A position switch has to sit anywhere along a round cylinder barrel, at any angle, and stay there once set. The barrel is 21.3 mm across and has 27 mm caps on both ends by then, so the holder goes on from the side. The switch is T-shaped in section: a base 6.4 mm wide and 4.1 mm high, then a neck 4.5 mm wide, 25.5 mm long in all. It slides in lengthwise, its underside about 11.5 mm from the barrel's axis. Its own locking plate, 7.4 mm wide, then presses on the holder from outside with 250 N, at 6.3 mm above that underside. Nothing may reach further than 25 mm from the axis. The need is 40,000 a year.

Since the caps block the ends, the holder is an open band that springs over the barrel. Nylon (PA6) bends that far, and a mould forms band, slot and lugs in one shot. The band is 8 mm wide and 1.3 mm thick. An M2.5 screw and lock nut draw its two lugs together across a 2 mm slit; the nut sits in a hexagonal pocket, so one key is enough.

The switch needs more support than the band's width, so a saddle 19 mm long carries the slot. The slot is 6.6 mm wide with a 4.7 mm mouth, 0.2 mm wider than the switch. Its lips are 2.2 mm thick to take the 250 N. The floor under the switch is only 0.7 mm, which keeps the sensor close to the barrel.

The lugs reach 22 mm from the axis at their furthest corner. The mould parts across the middle, with two slides: one for the screw's hole and the nut's pocket, and one on the other side, drawn aslant past the slot's lip, for the room between the two ribs where the screw's head sits.

CAD program (CadQuery, mm):

```python
"""Switch clamp. A band with a T-slot on its saddle, drawn shut by a screw through two lugs."""

import math

import cadquery as cq

BARREL_D = 21.3
CLAMP_NUT = (2.5, 5, 2)
CASE_W = 6.4
CASE_H = 4.1
NECK_W = 4.5
BAND_W, BAND_T = 8, 1.3
SADDLE_L, SADDLE_T, SADDLE_FROM, SADDLE_TO = 19, 1.6, 18, 100
RAIL_ANGLE, RAIL_W, RAIL_H, RAIL_EDGE = 68, 12.5, 6.3, 0.8
RAIL_FLOOR, SLOT_PLAY, GRIP_LAND = 0.7, 0.2, 5.5
HEAD_LUG_REACH, HEAD_LUG_TO, NUT_LUG_REACH, NUT_LUG_TO = 19.5, 5.5, 21, 7.7
CLAMP_SLIT, LUG_EDGE, RIB_T, RIB_H = 2, 1.2, 1.2, 6.5
CLAMP_SCREW_AT = 15.5
CLAMP_HOLE, NUT_SEAT = 2.9, 3
DRAFT = 0.6
SWITCH_R = BARREL_D / 2 + RAIL_FLOOR + SLOT_PLAY


def half_section(*corners, plane="XZ"):
    """The face to revolve, from its corners as (diameter, length)."""
    return cq.Workplane(plane).polyline([(d / 2, z) for d, z in corners]).close()


def polar(radius, angle):
    return radius * math.cos(math.radians(angle)), radius * math.sin(math.radians(angle))


def drafted_slot(start, end, width):
    """A cutter along the rail, wider towards the end of the saddle."""
    flare = 2 * SADDLE_L / 2 * math.tan(math.radians(DRAFT))
    return (
        cq.Workplane(rail)
        .center((start + end) / 2, 0)
        .rect(end - start, width)
        .workplane(offset=SADDLE_L / 2)
        .rect(end - start + flare, width + flare)
        .loft(ruled=True)
    )


seat, floor, rib_end = BARREL_D / 2, SWITCH_R - SLOT_PLAY, HEAD_LUG_REACH - LUG_EDGE - 0.1
rail = cq.Plane.XY().rotated((0, 0, RAIL_ANGLE))
rail_top = SWITCH_R + CASE_H

saddle = (
    cq.Workplane("XY")
    .lineTo(*polar(seat + SADDLE_T, SADDLE_FROM))
    .threePointArc(
        polar(seat + SADDLE_T, (SADDLE_FROM + SADDLE_TO) / 2),
        polar(seat + SADDLE_T, SADDLE_TO),
    )
    .close()
    .extrude(SADDLE_L / 2, taper=DRAFT)
)

stem = (CASE_W + SLOT_PLAY + 2 * SADDLE_T) / 2
rail_profile = (
    cq.Sketch()
    .polygon([
        (0, -stem), (rail_top, -stem), (rail_top, -RAIL_W / 2), (SWITCH_R + RAIL_H, -RAIL_W / 2),
        (SWITCH_R + RAIL_H, RAIL_W / 2), (rail_top, RAIL_W / 2), (rail_top, stem), (0, stem), (0, -stem),
    ])
    .vertices(">Y or <Y")
    .fillet(RAIL_EDGE)
)
rail_body = cq.Workplane(rail).placeSketch(rail_profile).extrude(SADDLE_L / 2, taper=DRAFT)

gusset = (
    cq.Workplane(rail)
    .polyline([
        (floor, -CASE_W / 2), (floor, -CASE_W / 2 - SADDLE_T),
        (rail_top + RAIL_EDGE, SLOT_PLAY - RAIL_W / 2), (rail_top + RAIL_EDGE, -CASE_W / 2),
    ])
    .close()
    .extrude(BAND_W / 2 - RIB_T)
)

band = cq.Workplane("XY").circle(seat + BAND_T).extrude(BAND_W / 2, taper=DRAFT)
clamp = saddle.union(rail_body).union(gusset).union(band)

for reach, height, side in ((HEAD_LUG_REACH, HEAD_LUG_TO, 1), (NUT_LUG_REACH, NUT_LUG_TO, -1)):
    lug = cq.Sketch().rect(reach, height).vertices().fillet(LUG_EDGE)
    clamp = clamp.union(
        cq.Workplane("XY", origin=(reach / 2, side * height / 2, 0))
        .placeSketch(lug)
        .extrude(BAND_W / 2, taper=DRAFT)
    )

rib = (
    cq.Workplane("XY", origin=(0, 0, BAND_W / 2 - RIB_T))
    .polyline([
        (seat - 2, HEAD_LUG_TO - 1), (rib_end, HEAD_LUG_TO - 1), (rib_end, HEAD_LUG_TO + 1),
        (seat - 1, HEAD_LUG_TO + RIB_H),
    ])
    .close()
    .extrude(RIB_T)
)

case_slot = drafted_slot(floor, rail_top, CASE_W + SLOT_PLAY)
neck_slot = drafted_slot(SWITCH_R + CASE_H / 2, floor + 2 * RAIL_H, NECK_W + SLOT_PLAY)

slit = (
    cq.Workplane("XY", origin=(NUT_LUG_REACH, 0, 0))
    .rect(2 * NUT_LUG_REACH, CLAMP_SLIT)
    .extrude(SADDLE_L / 2, taper=-DRAFT)
)

bore = half_section(
    (0, 0), (BARREL_D, 0), (BARREL_D, GRIP_LAND / 2), (BARREL_D + SLOT_PLAY, SADDLE_L / 2), (0, SADDLE_L / 2)
).revolve(360, (0, 0), (0, 1))

clamp = clamp.union(rib).cut(case_slot).cut(neck_slot).cut(slit).cut(bore)
clamp = clamp.union(clamp.mirror("XY"))

screw_hole = (
    cq.Workplane("XZ", origin=(CLAMP_SCREW_AT, 0, 0))
    .circle(CLAMP_HOLE / 2)
    .extrude(NUT_LUG_TO, both=True)
)

# drawn at its wide outer end, narrowing to the nut's seat
nut_mouth = CLAMP_NUT[1] + SLOT_PLAY / 2 + 2 * NUT_LUG_TO * math.tan(math.radians(DRAFT))
nut_pocket = (
    cq.Workplane("ZX", origin=(CLAMP_SCREW_AT, -NUT_SEAT - NUT_LUG_TO, 0))
    .polygon(6, nut_mouth / math.cos(math.radians(30)))
    .extrude(NUT_LUG_TO, taper=DRAFT)
)

result = clamp.cut(screw_hole).cut(nut_pocket)
```
